This plate is the backbone of a four-rotor camera drone; everything hangs from it or sits on it. Datum: its centre, x right, y to the nose.
- Motors hang below at (±32.5, ±32.5), each on four M2 screws on a 9 mm circle, in line with x and y. A shaft end with a 4 mm clip stands 1.4 mm into the plate.
- Posts 3.5 mm across, M2, below at (±25, 0), (0, ±25) and (0, -46).
- A circuit board hangs on M2 screws at (±18, 0) and (0, ±18).
- A 10 x 1 mm battery strap passes through at y = ±13.
- An aerial cable, and a 2.5 mm locating peg at (0, -29.5), enter on the centreline between y = -35 and -28.
- Two 2.8 mm battery leads rise near (-14, -18).
- Propellers 50 mm across draw their air past it.
- Loads: 2.5 N up at each motor, 7.5 N down at the centre.
- 1,000 a year.

The plate has to hold four motors steady and still let their air through. I use 2 mm 7075-T6 sheet, routed and anodised: at this thickness it is stiffer than carbon laminate, for a few grams more.

Each arm is an open triangle. The narrower of its two bars is 3.8 mm wide. Even if that bar took all the thrust, 2.5 N x 25 mm over 2.5 mm³ is 25 MPa, against a strength of about 500. The rear left window also lets the battery leads up, so they need no hole of their own.

Round lobes leave 1.2 mm of metal outside each motor screw. A 4.8 mm hole clears the shaft's clip, and the 2 mm thickness hides the shaft's end. The strap slots are 12.4 x 2.2 mm, so the webbing lies flat in them. A 7 x 3 mm slot takes the aerial cable and the peg. The upper edges have a 0.25 mm chamfer where hands touch them. The strap bends round the slots' lower edges, which need deburring.

The part in build123d (millimetres):

```python
"""Top plate."""

import math
from build123d import *

MOTOR_OFFSET = 32.5  # 92 mm motor diagonal
PLATE_T, PLATE_CHAMFER = 2, 0.25
CORNER_R = 25  # the four posts round the centre
TAIL_Y = -46
M2_CLEAR = 2.2
STACK_PITCH = 25.5  # standard square of the circuit board's screws
STACK_R = STACK_PITCH / math.sqrt(2)
MOTORS = [(MOTOR_OFFSET * sx, MOTOR_OFFSET * sy) for sx, sy in ((1, -1), (1, 1), (-1, 1), (-1, -1))]
CORNERS = [(CORNER_R, 0), (0, CORNER_R), (-CORNER_R, 0), (0, -CORNER_R)]
TAIL_POST = (0, TAIL_Y)
POSTS = [*CORNERS, TAIL_POST]
STACK = [(STACK_R, 0), (0, STACK_R), (-STACK_R, 0), (0, -STACK_R)]
MOTOR_PCD, PAD_LOBE_R, PAD_CORE_R, SHAFT_RELIEF = 9, 2.3, 5.2, 4.8
POST_LOBE_R, PLATE_BLEND, NOSE_TIP_Y, NOSE_HALF = 2.9, 1.5, 34.5, 6.5
TAIL_ROOT = (6.6, 30)
ARM_EDGE = [(28, 33.5), (33, 27), (20.5, 9), (17, 4.5)]
ARM_WINDOW, WINDOW_R = [(8, 26.4), (29, 29.6), (14, 8), (8, 13.5)], 1.8
STRAP_SLOT, STRAP_Y = (12, 2.2), 13
AERIAL_SLOT, AERIAL_SLOT_Y = (7, 3), -31.5


def sharp_corners(sketch):
    """The vertices of a sketch at which its outline is not tangent."""
    found = []
    for v in sketch.vertices():
        ways = [e.tangent_at(end) for e in sketch.edges() for end in (0, 1) if (e.position_at(end) - Vector(v)).length < 1e-5]
        if len(ways) == 2 and abs(ways[0].dot(ways[1])) < 0.999:
            found.append(v)
    return found


with BuildPart() as plate:
    with BuildSketch() as outline:
        side = [TAIL_ROOT, *ARM_EDGE]
        half = [(POST_LOBE_R - 0.1, TAIL_Y), *[(x, -y) for x, y in side], (CORNER_R, -POST_LOBE_R), (CORNER_R, POST_LOBE_R), *side[::-1], (NOSE_HALF, NOSE_TIP_Y)]
        Polygon(*half, *[(-x, y) for x, y in half[::-1]], align=None)
        with Locations(POSTS[0], POSTS[2]):
            Circle(POST_LOBE_R)
        with Locations(TAIL_POST):
            Circle(POST_LOBE_R - 0.1)
        with Locations(*MOTORS):
            Circle(PAD_CORE_R)
            with PolarLocations(MOTOR_PCD / 2, 4):
                Circle(PAD_LOBE_R)
        fillet(sharp_corners(outline.sketch), PLATE_BLEND)
    extrude(amount=PLATE_T)
    with BuildSketch() as windows:
        Polygon(*ARM_WINDOW[::-1], align=None)
        fillet(windows.vertices(), WINDOW_R)
        mirror(about=Plane.XZ)
        mirror(about=Plane.YZ)
        with Locations((0, STRAP_Y), (0, -STRAP_Y)):
            SlotOverall(STRAP_SLOT[0] + 0.4, STRAP_SLOT[1])
        with Locations((0, AERIAL_SLOT_Y)):
            SlotOverall(*AERIAL_SLOT, rotation=90)
    extrude(amount=PLATE_T, mode=Mode.SUBTRACT)
    chamfer(plate.edges().group_by(Axis.Z)[-1], PLATE_CHAMFER)
    with Locations(*MOTORS):
        Hole(SHAFT_RELIEF / 2)
        with PolarLocations(MOTOR_PCD / 2, 4):
            Hole(M2_CLEAR / 2)
    with Locations(*POSTS, *STACK):
        Hole(M2_CLEAR / 2)

result = plate.part
```
